- Job: the upright wall of a syringe pump that takes the lead screw's thrust and passes it to the base. Positions are from the centreline and the bench; the front face is the datum for depth.
- Base: an 80 mm wide, 20 mm high bar butts against the front face, held by two M6 screws at ±30 mm, 10 mm up.
- Flange bearing, also on the front face: axis 47 mm up, two M4 screws one above the other, 36.5 mm apart. It has no spigot.
- Two 8 mm guide rods pass through at ±29 mm, 45 mm up, entering from behind.
- Four M3 standoffs, 5 mm across flats, behind it at ±29 mm, 32.5 and 57.5 mm up. Their ends lie 9 mm behind the front face.
- A 19 mm coupling turns on the bearing's axis, from 8.5 mm behind the front face rearward.
- Thrust: 60 N both ways, 145 N when blocked.
- Quantity: 300 a year, no tooling.

Base and bearing share the front face, so that face stays as the sheet comes and every depth is measured from it. When the pump pushes, the bearing presses on this face, and the base's screws hold the plate.

I cut it from 10 mm cast acrylic, bought graded to ±0.5 mm; ungraded sheet can come thinner than 9 mm and would leave the standoffs no seat. Even if the base alone holds it, a blocked pump gives 145 x 37 / (67 x 10²/6) = 4.8 MPa across the holes of the base's screws, so a metal plate isn't needed. The laser cuts the outline and a 22 mm opening, which leaves 1.5 mm round the coupling. The other holes are drilled, and those for the rods reamed to 8.05 mm with a lead-in at the rear.

The standoffs' seats are spot-faced to leave 9 mm, whatever the sheet measures within that grade. The bearing's screws get plain 4.5 mm holes. Their play lets the bearing find its centre on the lead screw before it is tightened. Two small holes near the top stay empty.

The model, in build123d:

```python
"""Bearing plate. The base and the flange bearing stand on its underside."""

from build123d import *

SHEET = 10
SEAT = 9  # standoffs stand on seats milled this far from each plate's other face, so the frame's length doesn't hang on the sheet
SEAT_D = 6.5
WIDTH = 80
REAR_TOP = 89
TOP_RADIUS = 5
FOOT_RADIUS = 2
AXIS_Z = 47
ROD_Y = 29
ROD_Z = 45
STANDOFF_RISE = 12.5
SPARE_Y, SPARE_Z = 11, 77.5
COUPLING_OPENING = 22
ROD_HOLE = 8.05
LEAD_IN = 0.8  # 0.3 is left on the thinnest sheet
CLEAR = {3: 3.4, 4: 4.5, 6: 6.6}
MODULE = 20
CELLS = 4
BASE_SCREW_Y = MODULE * (CELLS - 1) / 2
KFL_HOLES = 36.5


def pair(y, z):
    return [(-y, z), (y, z)]


RODS = pair(ROD_Y, ROD_Z)
UPPER_STANDOFFS = pair(ROD_Y, ROD_Z + STANDOFF_RISE)
STANDOFFS = UPPER_STANDOFFS + pair(ROD_Y, ROD_Z - STANDOFF_RISE)
SPARES = pair(SPARE_Y, SPARE_Z)
BASE_SCREWS = pair(BASE_SCREW_Y, MODULE / 2)
KFL_SCREWS = [(0, AXIS_Z + KFL_HOLES / 2), (0, AXIS_Z - KFL_HOLES / 2)]
TOP = Plane.XY.offset(SHEET)


def plate_outline(bottom, top):
    with BuildSketch() as outline:
        with Locations((0, (bottom + top) / 2)):
            Rectangle(WIDTH, top - bottom)
        fillet(outline.vertices().group_by(Axis.Y)[-1], TOP_RADIUS)
        fillet(outline.vertices().group_by(Axis.Y)[0], FOOT_RADIUS)
    return outline.sketch


def rear_blank(bottom, opening):
    with BuildSketch() as blank:
        add(plate_outline(bottom, REAR_TOP))
        with Locations((0, AXIS_Z)):
            Circle(opening / 2, mode=Mode.SUBTRACT)
    return blank.sketch


with BuildPart() as plate:
    extrude(rear_blank(0, COUPLING_OPENING), SHEET)
    with Locations(*SPARES):
        Hole(CLEAR[3] / 2)
    with Locations(*KFL_SCREWS):
        Hole(CLEAR[4] / 2)
    with Locations(*BASE_SCREWS):
        Hole(CLEAR[6] / 2)
    with Locations(TOP):
        with Locations(*STANDOFFS):
            CounterBoreHole(CLEAR[3] / 2, SEAT_D / 2, SHEET - SEAT)
        with Locations(*RODS):
            CounterSinkHole(ROD_HOLE / 2, ROD_HOLE / 2 + LEAD_IN, counter_sink_angle=90)

result = plate.part
```
